- Carries a wire feeder behind the elbow of a welding robot.
- Datum: the elbow axis; x forward, z up. The elbow's seat is an upright plane along x, with M6 threads at (−32, 56), (−6, 62), (20, 62) and (46, 56).
- The feeder's foot is level at z = 150, on a 5 mm insulating pad. Its two M10 screws are at x = −215 and −75, 36 mm inward of the seat plane, in insulating bushes 13 mm across.
- The feeder must shift 4 mm each way along x, to set the torch cable's tension.
- An 80 mm square motor is centred on the axis, outside the seat.
- Load: 4.25 kg, which the arm's motion raises to 125 N, at about x = −145 and close to the seat plane.
- Keep it light, for it rides on the arm.
- 1,000 a year.

An upright seat and a level foot call for an angle, and one bend makes it. The bracket is laser-cut from 8 mm 5052 plate, which is light and bends well, folded once at 14 mm inside radius and powder coated.

The tray is 182 mm long with its top at z = 145, so the pad brings the foot to 150. Two slots, 13.5 mm wide and 21.5 long, let the bushed screws shift by 4 mm.

The upright web tapers from the tray down to the four M6 holes. Its lower edge at z = 44 clears the motor by 4 mm. At the first screw it is 54 mm deep, and 125 N on a 113 mm lever bends it to only about 4 MPa.

The load lies close to the web's own plane, so it hardly twists it.

CAD program (CadQuery, mm):

```python
"""Feeder bracket."""

import math
import cadquery as cq

CLEAR = {3: 3.4, 4: 4.5, 5: 5.5, 6: 6.6, 8: 9, 10: 11, 14: 15.5}

BRACKET_T, BRACKET_R = 8, 14
WEB_FAR = 26
FEEDER_BRACKET_POINTS = [(-32, 56), (-6, 62), (20, 62), (46, 56)]
FEEDER_FOOT = 150
PAD_T = 5
BUSH_D = 13
TRAY_Z, TRAY_X, TRAY_Y = FEEDER_FOOT - PAD_T, (-238, -56), -42
TRAY_UNDER = TRAY_Z - BRACKET_T
FEEDER_POINTS = [(-215, -10), (-75, -10)]
BRACKET_WEB = [
    (TRAY_X[0], TRAY_UNDER - BRACKET_R), (TRAY_X[0], 102), (-50, 44), (60, 44), (60, 70), (0, 80), (TRAY_X[1], 112), (TRAY_X[1], TRAY_UNDER - BRACKET_R),
]
TRAY_SLOT_W = BUSH_D + 0.5
TRAY_SLOT_L = TRAY_SLOT_W + 8  # they set the torch cable's tension

bend_y, bend_z = WEB_FAR - BRACKET_R, BRACKET_WEB[0][1]
inner = BRACKET_R * math.sqrt(0.5)
outer = (BRACKET_R + BRACKET_T) * math.sqrt(0.5)

web = (
    cq.Workplane("XZ", origin=(0, WEB_FAR + BRACKET_T, 0))
    .polyline(BRACKET_WEB).close()
    .extrude(BRACKET_T)
)

# the tray and its bend, down to the top of the web
tray = (
    cq.Workplane("YZ", origin=(TRAY_X[0], 0, 0))
    .moveTo(TRAY_Y, TRAY_UNDER)
    .lineTo(bend_y, TRAY_UNDER)
    .threePointArc((bend_y + inner, bend_z + inner), (WEB_FAR, bend_z))
    .lineTo(WEB_FAR + BRACKET_T, bend_z)
    .threePointArc((bend_y + outer, bend_z + outer), (bend_y, TRAY_Z))
    .lineTo(TRAY_Y, TRAY_Z)
    .close()
    .extrude(TRAY_X[1] - TRAY_X[0])
)

slots = (
    cq.Workplane("XY", origin=(0, 0, TRAY_UNDER))
    .pushPoints(FEEDER_POINTS)
    .slot2D(TRAY_SLOT_L, TRAY_SLOT_W)
    .extrude(BRACKET_T)
)

# clearance holes for the feeder bracket's M6 screws
holes = (
    cq.Workplane("XZ", origin=(0, WEB_FAR + BRACKET_T, 0))
    .pushPoints(FEEDER_BRACKET_POINTS)
    .circle(CLEAR[6] / 2)
    .extrude(BRACKET_T)
)

result = web.union(tray).cut(slots).cut(holes)
```
